One piece has to turn a piston's vertical stroke into the motion of two gripper jaws, pushing and pulling both. Heights are from the rod's lower end, jaws closed; the stroke is 21 up.

- **Jaws:** each has a slanted T-slot, leaning outward going down, 8 in 21. At height 63.5 its lips span x = 7 to 13.97 and its back wall is at 22.03. The slot is 21.4 wide, the throat 12.4. The jaws' undersides are at 55.2. Each jaw pulls back with up to 4.2 kN closed and 4.9 kN near open.
- **Pocket below the jaws:** 64 x 23, R6.5, floor at 47.
- **Guide bore:** 20 mm, heights 26 to 47, with a rubber rod seal. You enter from above.
- **Below:** the end sits in a 20 mm seat, 5 deep. An M10 screw reaches 28.5 up and clamps with 48 kN. A 2 mm dowel, 8.25 off the axis along x, the jaws' direction of travel, stands 2 above the seat and sets your direction.
- **Ceiling:** a fixed cover at height 85, which you must clear after rising 21.

It runs greased, for millions of strokes.

Both directions of force call for hooks, so the head is an inverted V, 21 wide and 16 high, with a T-shaped slide on each side. Slots cut to an 11 mm neck form the slides.

Closed, only 8.3 mm of slide height lies inside the jaws. The contact is 4,200 / (2 x 4.3 x 8.3) = 59 MPa. Square to its slanted faces, each shoulder is 7.5 mm thick and bends with 2,250 N x 2.85 mm over 8.9 x 7.5² / 6, about 77 MPa before the notch, so the slide roots carry R0.5.

I use 16MnCr5: head milled, rod turned, then case-hardened to 60 HRC and ground. The M10 thread must be masked from carburising, as its thin crests would harden through and be brittle under the screw's 48 kN. The head's lower corners are cut back.

The rod is 19.95 mm, for 0.05 play in its bore. A 20 degree cone, 3 long, opens the seal as the rod comes down. The end is tapped M10, 31 deep. A slot 2.05 wide across it takes the dowel, which sets direction without fixing the centre twice.

The part in build123d (millimetres):

```python
"""Wedge hook. The rod's lower end lies at z = 32, so each z here is the brief's height plus 32."""

import math
from build123d import *

THREADS = {"M3": (3, 0.5, 2.5), "M4": (4, 0.7, 3.3), "M5": (5, 0.8, 4.2), "M8": (8, 1.25, 6.8), "M10": (10, 1.5, 8.5), "G1/8": (9.728, 0.907, 8.8)}
LEAD = 0.4  # chamfer at the thread's mouth
JAW_STROKE, PISTON_STROKE = 8, 21
SLOPE = JAW_STROKE / PISTON_STROKE
WEDGE_W, WEDGE_H, WEDGE_TOP_Z, WEDGE_NECK_W, WEDGE_TOE, HOOK_R = 21, 16, 95.5, 11, 1, 0.5
WEDGE_CORE, WEDGE_HOOK, WEDGE_BACK = 6, 14, 22
ROD_D, ROD_PLAY, ROD_END_Z, ROD_TAP = 20, 0.05, 32, (31, 35)
ROD_LEAD_L, ROD_LEAD_ANGLE = 3, 20  # the cone that opens the rod seal
ROD_LEAD = ROD_LEAD_L * math.tan(math.radians(ROD_LEAD_ANGLE))
WEDGE_LOW_Z = WEDGE_TOP_Z - WEDGE_H
ROD_SLOT_W, ROD_SLOT_DEEP = 2.05, 2.5
BELOW = (Align.CENTER, Align.CENTER, Align.MAX)
ABOVE = (Align.CENTER, Align.CENTER, Align.MIN)


def underside(z):
    """A face at height z that looks down; its y runs the other way."""
    return Plane((0, 0, z), x_dir=(1, 0, 0), z_dir=(0, 0, -1))


def slant(station, z):
    """Where a wedge face lies at height z, with the jaws closed."""
    return station + (WEDGE_TOP_Z - z) * SLOPE


def slanted_band(inner, outer, low, high):
    return [(slant(inner, low), low), (slant(outer, low), low), (slant(outer, high), high), (slant(inner, high), high)]


def hole(d, deep, lead=0.0):
    """A hole below each current location, with a chamfer at its mouth."""
    Cylinder(d / 2, deep, align=BELOW, mode=Mode.SUBTRACT)
    if lead:
        Cone(d / 2, d / 2 + lead, lead, align=BELOW, mode=Mode.SUBTRACT)


def tapped(thread, deep, drilled, lead=0.0):
    major, _, core = THREADS[thread]
    hole(major, deep, lead)
    hole(core, drilled)


def wedge_outline():
    low = WEDGE_LOW_Z
    half = [(slant(WEDGE_BACK, low) - 2 * WEDGE_TOE, low), (slant(WEDGE_BACK, low + WEDGE_TOE), low + WEDGE_TOE), (WEDGE_BACK, WEDGE_TOP_Z)]
    return half + [(-x, z) for x, z in reversed(half)]


low = WEDGE_LOW_Z
with BuildPart() as wedge:
    with BuildSketch(Plane.XZ):
        Polygon(*wedge_outline(), align=None)
    extrude(amount=WEDGE_W / 2, both=True)
    for side in (1, -1):
        with BuildSketch(Plane.XZ.offset(side * WEDGE_W / 2)):
            Polygon(*slanted_band(WEDGE_CORE, WEDGE_HOOK, low, WEDGE_TOP_Z), align=None)
            mirror(about=Plane.YZ)
        extrude(amount=-side * (WEDGE_W - WEDGE_NECK_W) / 2, mode=Mode.SUBTRACT)
    roots = [edge for edge in wedge.edges() if edge.length > WEDGE_H and math.isclose(abs(edge.center().Y), WEDGE_NECK_W / 2)]
    fillet(roots, HOOK_R)
    with Locations((0, 0, ROD_END_Z)):
        Cylinder((ROD_D - ROD_PLAY) / 2, low - ROD_END_Z, align=ABOVE)
    fillet(wedge.edges(Select.LAST).filter_by(GeomType.CIRCLE).sort_by(Axis.Z)[-1], HOOK_R)
    rod_end = wedge.faces().sort_by(Axis.Z)[0]
    chamfer(rod_end.edges(), ROD_LEAD, ROD_LEAD_L, reference=rod_end)
    with Locations(underside(ROD_END_Z)):
        tapped("M10", *ROD_TAP, LEAD)
        Box(ROD_D, ROD_SLOT_W, ROD_SLOT_DEEP, align=BELOW, mode=Mode.SUBTRACT)

result = wedge.part
```
